- Link that holds a robot's tool level: it joins a fixed pin on the turret to a pin at the elbow, 920 mm away.
- It swings from 5° to 128° above the forward horizontal, and up to 9.3° further each way when the robot runs into its buffers.
- Each end: two taper bearings 32008, 68 mm outside, face to face, 3 to 49 mm from the end's outer face (the datum); seal 50 x 62 x 7 at 53 mm; cap 104 mm with four M6 on 86 mm.
- Obstacle: a round drive housing, 330 mm across, fixed 185 mm forward of the turret pin and 130 mm below it, in the rod's own plane.
- Obstacle at the elbow: the pin there stands on a triangle that stays level. Its hub, 142 mm across, lies 185 mm forward of that pin and 130 mm below it, in the rod's plane too; its frame comes within 65 mm of the pin.
- The turret's cheek lies 66 mm behind the datum face.
- Load: 4.1 kN, push or pull. Stretch and bending tip the tool, so both should be small.
- Painted; dusty hall. Sixty are needed each year.

The housing decides the shape. At 5° the line between the pins passes 146 mm from the housing's centre, inside its 165 mm radius, so no straight rod fits. The rod bows away and clears the housing by about 18 mm along the bow; at the end of the buffers' stroke only 2.4 mm are left, so the bow can't be flatter. At 128° the triangle's hub reaches 5 mm past the pin line, so the bow runs on toward the elbow. It clears the hub by 39 mm there, and by 5 mm at the end of the stroke. The eye on the turret pin clears the housing by only 226 - 165 - 58 = 3 mm, so it can't be larger.

A bow bends under load. Its middle lies about 102 mm off the pin line, so 4.1 kN gives 420 N m. I use an I-section some 92 mm deep and 61 mm wide, with an 8 mm web. Stress is then about 10 MPa; the depth is there for stiffness, and so is ductile iron instead of aluminium.

The web lies on the middle of the bearings, so the load hardly twists the eyes. Pockets from both sides leave the mould without cores. The eyes are 116 mm across, enough for the cap's threads round the bore. Four 8 mm holes in the web hold the casting for machining.

The model, in build123d:

```python
"""Level rod; origin on the turret's pin, x toward the elbow's pin, y toward the bow.

z = 0 is the robot's middle: the datum face, on which the caps sit, is at z = -166, and the turret's cheek at z = -100.
"""

import functools
import math
from collections import namedtuple
from build123d import *

ARM = 920
DRAFT = 1.5
STOCK = 3
UP, DOWN = (0, 0, 1), (0, 0, -1)
PITCH = {3: 0.5, 4: 0.7, 5: 0.8, 6: 1, 8: 1.25, 10: 1.5, 12: 1.75, 16: 2, 20: 2.5}
TOOLING = 8  # holes by which a casting is screwed to the machine's table
Holes = namedtuple("Holes", "at way d depth tap sink pitch ream", defaults=(0, 0, 0, False))  # mouths, drilling direction; tap: length of thread
Seat = namedtuple("Seat", "at way d depth raw lead fine", defaults=(0, 0, False))  # a milled round; raw: the hole that is there before; lead: chamfer; fine: a fit without one


def polar(r, angle, at=(0, 0)):
    return at[0] + r * math.cos(math.radians(angle)), at[1] + r * math.sin(math.radians(angle))


def on(z, *points):
    return tuple((x, y, z) for x, y in points)


def circle_of(count, pcd, z, start=0, at=(0, 0)):
    return on(z, *(polar(pcd / 2, start + 360 * k / count, at) for k in range(count)))


def tapped(at, way, d, length, through=False, pitch=0):
    return Holes(at, way, d, length + (0 if through else 3 * (pitch or PITCH[d])), length, 0, pitch)


def first_drill(holes):
    if holes.ream:
        return round(holes.d) - (0.2 if holes.d <= 13 else 0.5)
    return round(holes.d - (holes.pitch or PITCH[holes.d]) + 0.001, 1) if holes.tap else holes.d


def spun(points):
    return Solid.revolve(Face(Wire.make_polygon([(r, 0, z) for r, z in dict.fromkeys(points)])), 360, Axis.Z)


def facing(point, way):
    """A place whose z looks out of a hole that was drilled along way."""
    return Plane(point, z_dir=-Vector(way)).location


def drill(*rows):
    for h in rows:
        r, core, sized = h.d / 2, first_drill(h) / 2, h.tap or h.depth - 0.5 * h.ream
        mouth = [(h.sink / 2, 1), (h.sink / 2, 0), (r, r - h.sink / 2)] if h.sink else [(r, 1)]
        bit = spun([(0, 1), *mouth, (r, -sized), (core, -sized), (core, -h.depth), (0, -h.depth - 0.6 * core)])
        add([facing(p, h.way) * bit for p in h.at], mode=Mode.SUBTRACT)


def bore(*seats):
    for s in seats:
        r = s.d / 2
        mouth = [(r + s.lead, 0), (r, -s.lead)] if s.lead else [(r, 0)]
        add([facing(p, s.way) * spun([(0, 0), *mouth, (r, -s.depth), (0, -s.depth)]) for p in s.at], mode=Mode.SUBTRACT)


def rounded(*corners):
    """The circles (x, y, radius) that round a polygon's corners (x, y, radius), counter-clockwise; a hollow corner's radius comes out negative."""
    points, circles = [Vector(x, y) for x, y, _ in corners], []
    ways = [(points[(k + 1) % len(points)] - p) for k, p in enumerate(points)]
    turns = [math.atan2(a.cross(b).Z, a.dot(b)) for a, b in zip([ways[-1], *ways], ways)]
    legs = [c[2] * math.tan(abs(t) / 2) for c, t in zip(corners, turns)]
    room = [min(1, 0.97 * w.length / (legs[k] + legs[(k + 1) % len(legs)])) for k, w in enumerate(ways)]
    for k, (p, w, t) in enumerate(zip(points, ways, turns)):
        fit, w = min(room[k - 1], room[k]), w.normalized()
        r = math.copysign(corners[k][2] * fit, t)
        centre = p + w * legs[k] * fit + Vector(-w.Y, w.X) * r
        circles.append((centre.X, centre.Y, r))
    return circles


def wraps(circles):
    """A belt laid counter-clockwise round circles (x, y, radius), past those of negative radius on their other side: each circle, the angle at which it leaves it, its wrap, and the next."""
    pairs = list(zip(circles, [*circles[1:], circles[0]]))
    out = [math.degrees(math.atan2(b[1] - a[1], b[0] - a[0]) - math.acos((a[2] - b[2]) / math.dist(a[:2], b[:2]))) for a, b in pairs]
    return [(a, out[k], (out[k] - out[k - 1]) % 360 - 360 * (a[2] < 0), b) for k, (a, b) in enumerate(pairs)]


def outline(circles, z=0):
    """The face inside such a belt."""
    if len(circles) == 1:
        return Face(Wire.make_circle(circles[0][2], Plane((*circles[0][:2], z))))
    edges = []
    for a, leaves, sweep, b in wraps(circles):
        edges.append(Edge.make_three_point_arc(*on(z, *(polar(a[2], leaves - sweep * f, a) for f in (1, 0.5, 0)))))
        edges.append(Edge.make_line(*on(z, polar(a[2], leaves, a), polar(b[2], leaves, b))))
    return Face(Wire(edges))


def slab(circles, z0, z1, edge=0, draft=DRAFT):
    """The outline at z0, drawn with draft to z1, where its edge is rounded."""
    face = outline(circles, z0)
    solid = Solid.extrude_taper(face if face.normal_at().Z * (z1 - z0) > 0 else -face, (0, 0, z1 - z0), draft)
    return solid.fillet(edge, solid.faces().sort_by(Axis.Z)[-1 if z1 > z0 else 0].edges()) if edge else solid


def cored(at, d, near, far, waist=0):
    """A cast hole, d at its waist and wider toward both faces."""
    flare = math.tan(math.radians(2))
    return Pos(*at) * spun([(0, far - 1), (d / 2 + (waist - far) * flare, far - 1), (d / 2, waist), (d / 2 + (near - waist) * flare, near + 1), (0, near + 1)])


Bearing = namedtuple("Bearing", "name bore outside width cone cup angle lean rollers abutment grams")  # abutment: the largest shoulder that clears the cage at the cone's small end
Kit = namedtuple("Kit", "bearing seal cover pcd screws screw")  # seal: shaft, bore, width; cover: diameter, with its screws
LINK_KIT = Kit(Bearing("32008", 40, 68, 19, 19, 14.5, 13.9, 12.4, 22, 46, (89, 181)), (50, 62, 7), 104, 86, 4, 6)
SPIGOT = 3
CAGE_ROOM, CUP_SHOULDER, LIP = 4, 2.5, 3  # past a cup's back; width of the shoulder at its front; gap round the shaft and thickness of the lip behind a seal
RING_GRIP = 0.03  # the cups are pressed in
Pivot = namedtuple("Pivot", "kit far face stack near back_to_back", defaults=(False,))  # z of the raw far side and of the machined face; length over both bearings; z of the near side
EYE = Pivot(LINK_KIT, -169, -166, 46, -103)


def stack_ends(pivot, inward=0):
    """z of the pair's far and near end."""
    return pivot.face + SPIGOT + inward, pivot.face + SPIGOT + pivot.stack - inward


def cup_faces(pivot):
    return stack_ends(pivot, pivot.kit.bearing.width - pivot.kit.bearing.cup if pivot.back_to_back else 0)


def seal_backs(pivot):
    return stack_ends(pivot, -2 if pivot.back_to_back else -CAGE_ROOM)


def bore_steps(pivot):
    """Diameter and end of each step of the bore: cups, room for the cage, seal, lip."""
    (shaft, seal_d, width), outside, back = pivot.kit.seal, pivot.kit.bearing.outside, seal_backs(pivot)[1]
    return [(outside - RING_GRIP, cup_faces(pivot)[1]), *[(outside - 2 * CUP_SHOULDER, back)] * pivot.back_to_back, (seal_d, back + width), (shaft + 2 * LIP, max(pivot.near + 0.5, back + width + LIP))]


def raw_bore(pivot):
    return bore_steps(pivot)[-1][0] - 2 * STOCK - 2 * math.ceil((pivot.near - pivot.far) / 50)


def housing_core(pivot, at, waist=0):
    return cored(at, raw_bore(pivot), pivot.near, pivot.far, waist)


def cover_seat(pivot, raw, *at):
    return Seat(on(pivot.far, *at), UP, pivot.kit.cover + 2, pivot.face - pivot.far, raw)


def housing_seats(pivot, *at):
    steps, raw = bore_steps(pivot), raw_bore(pivot)
    starts = [pivot.face, *(end for _, end in steps)]
    seats = [Seat(on(z, *at), UP, d, end - z, raw, 1 if z == pivot.face else 0, d == pivot.kit.seal[1]) for z, (d, end) in zip(starts, steps[:-1])]
    return [cover_seat(pivot, raw, *at), *seats, Seat(on(pivot.near, *at), DOWN, steps[-1][0], pivot.near - starts[-2] + 0.5, raw)]


def cover_circle(kit, z, at=(0, 0)):
    return circle_of(kit.screws, kit.pcd, z, 180 / kit.screws, at)


def housing_holes(pivot, *at):
    return [tapped(cover_circle(pivot.kit, pivot.face, p), UP, pivot.kit.screw, 18) for p in at]


LINK_ENDS = [(0, 0), (ARM, 0)]
EYE_R = 58
LINK_MIDDLE, ROD_FAR, ROD_WEB = sum(stack_ends(EYE)) / 2, -165, 8
ROD_SIDE = rounded((-24, -52, 38), (168, 66, 300), (740, 46, 300), (ARM + 24, -52, 38), (ARM + 50, 26, 38), (690, 142, 620), (190, 156, 460), (-50, 26, 38))
ROD_POCKET = rounded((83, 29, 14), (165, 78, 312), (742, 58, 312), (832, 10, 14), (856, 59, 14), (688, 130, 608), (193, 144, 448), (60, 71, 14))
EYE_SEATS, EYE_HOLES = housing_seats(EYE, *LINK_ENDS), housing_holes(EYE, *LINK_ENDS)
ROD_TOOLING = [Holes(on(LINK_MIDDLE + ROD_WEB / 2, (120, 75), (350, 105), (570, 98), (800, 56)), DOWN, TOOLING, ROD_WEB + 2)]


@functools.cache
def level_rod_casting():
    with BuildPart() as link:
        for side, near, far in [(ROD_SIDE, EYE.near - 1, ROD_FAR), *(([(*p, EYE_R)], EYE.near, EYE.far) for p in LINK_ENDS)]:
            add([slab(side, LINK_MIDDLE, near, 3), slab(side, LINK_MIDDLE, far, 3)])
        add([slab(ROD_POCKET, z, LINK_MIDDLE + side * ROD_WEB / 2, 6, 2) for z, side in ((EYE.near, 1), (ROD_FAR - 1, -1))], mode=Mode.SUBTRACT)
        add([housing_core(EYE, p, LINK_MIDDLE) for p in LINK_ENDS], mode=Mode.SUBTRACT)
    return link.part


with BuildPart() as link:
    add(level_rod_casting())
    bore(*EYE_SEATS)
    drill(*ROD_TOOLING, *EYE_HOLES)

result = link.part
```
